Under an aluminium deck in a robot's base hangs a servo motor of 2.1 kg on a 6 mm steel plate. Two of these parts carry the plate at a set distance, and the plate slides on them to tension a belt.
- Deck: M6 thread, 18 mm deep, in a machined face. That face ends 8.2 mm from the thread's axis.
- Plate: its upper side lies 31 mm below the deck. An M6 screw through a slot clamps it from below.
- The belt's back runs 15.7 mm from the part's axis.
- The belt pulls up to 250 N sideways on the pair, 19.5 mm below the deck.
- The part must be tightened with a spanner inside the base.
- Dry, indoors. 800 a year.

Both ends need a square shoulder and a thread on one axis, so it is a turned part. I use C45, blackened, since a steel thread stands repeated loosening when the belt is tensioned.

The body is 15 mm across, nearly all that the deck's face allows, and leaves 8 mm to the belt. Half of the belt's moment, 250 × 19.5 / 2 = 2.4 N m, tries to tip each pillar. Inside its 0.4 mm chamfer the shoulder has a radius of 7.1 mm, on which about 340 N of preload holds that, little for an M6.

The upper end is an M6 stud 11 mm long, with a 2 mm relief so that the shoulder seats fully. The lower end is tapped M6, 14 mm deep. Two flats 13 mm apart and 10 mm high take the spanner.

The part in CadQuery (millimetres):

```python
"""Motor pillar, drawn upside down: the shoulder that meets the deck is at z = 0, and z runs down toward the plate."""

import math
import cadquery as cq

PITCH = {3: 0.5, 4: 0.7, 5: 0.8, 6: 1, 8: 1.25, 10: 1.5, 12: 1, 16: 1.5}  # M12 and M16 are fine
J1_PLATE = 6
J1_MOTOR_Z = 121
DECK_UNDER = 158

MOTOR_PILLAR = DECK_UNDER - J1_MOTOR_Z - J1_PLATE
d, length, stud, stud_length, thread, thread_depth = 15, MOTOR_PILLAR, 6, 11, 6, 14
SPANNER_FLATS = (6, 16)
edge = 0.4

# The turned piece, with every outer corner chamfered
relief = 2 * PITCH[stud]
body = cq.Workplane("XY").circle(d / 2).extrude(length).edges("%CIRCLE").chamfer(edge)
neck = cq.Workplane("XY").circle((stud - 1.4 * PITCH[stud]) / 2).extrude(-relief)
stud_end = (
    cq.Workplane("XY", origin=(0, 0, -stud_length))
    .circle(stud / 2)
    .extrude(stud_length - relief)
    .edges("%CIRCLE")
    .chamfer(edge)
)

flats = (
    cq.Workplane("XY", origin=(0, 0, SPANNER_FLATS[0]))
    .pushPoints([(0, d / 2), (0, -d / 2)])
    .rect(2 * d, 2)
    .extrude(SPANNER_FLATS[1] - SPANNER_FLATS[0])
)

# Diameter and full depth of the drill that goes before the tap
pilot_d = thread - PITCH[thread]
pilot_depth = thread_depth + 2 * PITCH[thread]
pillar_thread = (
    cq.Workplane("XZ", origin=(0, 0, length))
    .polyline([
        (0, 0.5),
        (thread / 2, 0.5),
        (thread / 2, -thread_depth),
        (pilot_d / 2, -thread_depth),
        (pilot_d / 2, -pilot_depth),
        (0, -pilot_depth - pilot_d / 2 * math.tan(math.radians(20))),
    ])
    .close()
    .revolve(360, (0, 0), (0, 1))
)

result = body.union(neck).union(stud_end).cut(flats).cut(pillar_thread)
```
